Fittings on a sheet-steel oil tank need a thread that 5 mm sheet can't give, at four places on each of 400 machines, so 1,600 a year. Three of the fittings have M18 × 1.5 threads 23 mm long that first pass through the sheet, and seal on the sheet's far side; the fourth is a drain plug with 12 mm of thread, whose 23 mm sealing rim sits directly on the end of this part. The oil is at 0.2 bar at most, and at the tightest place an opening's edge lies 16 mm from the thread's axis.

The part is a plain round boss, turned from S235 so that it welds to the tank, and tapped M18 × 1.5 right through. It is 18 mm long: with the 5 mm sheet, that takes up all 23 mm of a fitting's thread.

The outside diameter is 30 mm. That leaves a 6 mm wall round the thread for the weld, and stays 1 mm inside the opening's edge at the tightest place. A 3 mm fillet weld round it doesn't: it would reach 2 mm past the edge, onto the gasket that starts there. So at that place the 60° of the boss's foot that face the edge must stay unwelded. No oil gets out through the gap, as the fitting there seals on the sheet's far side. The free end has a 0.8 mm chamfer, so its flat face is still 28.4 mm across and carries the drain plug's 23 mm rim all round. The same piece serves all four places. It is powder coated after welding.

The part in CadQuery (millimetres):

```python
"""Port boss."""

import cadquery as cq

PORT_D = 18
PORT_L = 18

# A turned ring that stands on z = 0, with a chamfer at its top.
boss = (
    cq.Workplane("XY")
    .circle(30 / 2)
    .circle(PORT_D / 2)
    .extrude(PORT_L)
    .faces(">Z")
    .edges(cq.selectors.RadiusNthSelector(-1))
    .chamfer(0.8)
)

result = boss
```
